A toy quadcopter of about 150 g stands on two landing skids, one on each side. They keep its belly camera off the floor and take the hard landings. One design should serve both sides.

Datum: the craft's middle, at the height of the belly's seats; the floor is 62 mm below. Each skid has two seats, 37.5 mm ahead of and behind the middle. A seat is the flat face of a pad under the sloping belly, 11.2 mm across the craft by 6.2 mm, centred 34.4 mm aside; at its height the belly leaves 12.4 × 7.4 mm clear. In it are a 2.4 mm hole, 3 mm deep, 37.5 mm aside, and a 1.3 mm screw pilot, 5.2 mm deep, 31.3 mm aside. The screw is a thread-forming one of 1.7 × 6 mm with a 3.2 mm head.

The camera between the skids reaches 27.3 mm aside. The feet should stand at least 75 mm apart. In a fall of 0.5 m one skid may take all 0.8 J. 120,000 a year.

With 0.8 J to absorb, the skid should bend and not resist, so it is moulded in polypropylene, which flexes far without cracking.

Two legs and a runner form one closed loop with the belly. The legs bow outward from 37 to 42 mm aside, which widens the stance to about 85 mm and lets them flex on landing. They are a little over 4 mm wide, and their depth falls from about 5.4 mm at the top to 3.6 mm near the floor; the runner is about 3.6 × 3 mm. Two small feet under the ends touch the floor, so the runner stays nearly 2 mm above it and the craft doesn't rock.

Each leg swells at the top into a root of 11.4 × 6.8 mm that bears on the pad. A 2.2 mm peg locates it, and a screw with its head sunk in a well clamps a 2 mm floor. The skid is the same front to back, so turned round it fits the other side.

The part in CadQuery (millimetres):

```python
"""Skid. The one on the +x side; the other is the same, turned round. The origin is the craft's middle on the floor, z up, so the belly's seats lie at z = 62."""

import math
import cadquery as cq

DRAFT = 1.0
CLEAR = 2.1
HEAD_ROOM = 3.7
SKID = [(64, 37, 37.5, 4.6, 5.8), (58, 36.6, 37.5, 4.2, 5.4), (45, 38.5, 38.5, 4.4, 4.8), (31, 40.9, 39.7, 4.4, 4.3), (18, 42.3, 40.7, 4.3, 3.9), (9, 42.4, 41, 4.2, 3.6), (3.6, 42.3, 40.2, 4.2, 3.4), (3.4, 42.3, 33, 3.8, 3.2), (3.4, 42.3, 22, 3.6, 3), (3.4, 42.3, 8, 3.6, 3)]
SKID_TOP, FOOT_AT = 62, (42.3, 38)
SKID_ROOT = [(SKID_TOP, 39.8, 28.4, 6.8), (57.4, 39, 28.7, 6.4), (54.8, 38.6, 35, 4.4)]  # height, outer and inner end, width
SKID_PEG, SKID_SCREW, SKID_PEG_D, SKID_FLOOR = (37.5, 37.5), (31.3, 37.5), 2.2, 2


def tan(degrees):
    return math.tan(math.radians(degrees))


def post(x, y, d, root, tip, taper=DRAFT):
    """A drafted boss or core pin along z, d across at its tip."""
    height = abs(tip - root)
    up = cq.Vector(0, 0, 1 if tip > root else -1)
    return cq.Solid.makeCone(d / 2 + height * tan(taper), d / 2, height, cq.Vector(x, y, root), up)


def faired(rows, steps=3):
    """Rows on the cubic curve that the given ones control, each with its rate of change."""
    out = []
    for k in range(steps * (len(rows) - 3) + 1):
        i = min(k // steps, len(rows) - 4)
        t = k / steps - i
        terms = [((a + 4 * b + c) / 6, (c - a) / 2, (a + c) / 2 - b, (d - a) / 6 + (b - c) / 2) for a, b, c, d in zip(*rows[i:i + 4])]
        out.append(([a + t * (b + t * (c + t * d)) for a, b, c, d in terms], [b + t * (2 * c + 3 * t * d) for a, b, c, d in terms]))
    return out


def oval(centre, across, along):
    """A rod's section about centre, with the two half axes given."""
    points = [centre + along * math.cos(k * math.pi / 4) + across * math.sin(k * math.pi / 4) for k in range(8)]
    return cq.Wire.assembleEdges([cq.Edge.makeSpline(points, periodic=True, parameters=list(range(9)))])


def skid_line():
    """The skid's sections from one root down, along the runner and up to the other root."""
    rows = [(z, x, -y, w, d) for z, x, y, w, d in SKID] + SKID[::-1]
    return faired([(SKID[0][0] + 3, *rows[0][1:]), *rows, (SKID[0][0] + 3, *rows[-1][1:])], 2)[1:-1]


sections = []
for (z, x, y, width, depth), (dz, dx, dy, _, _) in skid_line():
    out = cq.Vector(0, dz, -dy).normalized()
    sections.append(oval(cq.Vector(x, y, z), out * (depth / 2), cq.Vector(width / 2, 0, 0)))
skid = cq.Workplane(obj=cq.Solid.makeLoft(sections))

for side in (-1, 1):
    y = side * SKID_PEG[1]
    root = []
    for z, outer, inner, wide in SKID_ROOT:
        nose = min(wide * 0.43, (SKID[0][1] - inner) * 0.7)
        root.append(
            cq.Workplane("XY", origin=(0, y, z))
            .moveTo(SKID[0][1], -wide / 2)
            .threePointArc((outer, 0), (SKID[0][1], wide / 2))
            .lineTo(inner + nose, nose)
            .threePointArc((inner, 0), (inner + nose, -nose))
            .close()
            .val()
        )
    skid = (
        skid.union(cq.Workplane(obj=cq.Solid.makeLoft(root, True)))
        .union(cq.Workplane(obj=post(SKID_PEG[0], y, SKID_PEG_D, SKID_TOP, SKID_TOP + 2.5)))
        .cut(cq.Workplane(obj=post(SKID_SCREW[0], y, HEAD_ROOM - 0.2, SKID_TOP - 8, SKID_TOP - SKID_FLOOR)))
        .cut(cq.Workplane(obj=post(SKID_SCREW[0], y, CLEAR, SKID_TOP - SKID_FLOOR, SKID_TOP)))
        .union(cq.Workplane(obj=post(FOOT_AT[0], side * FOOT_AT[1], 3.2, 4.2, 0, 2)))
    )

result = skid
```
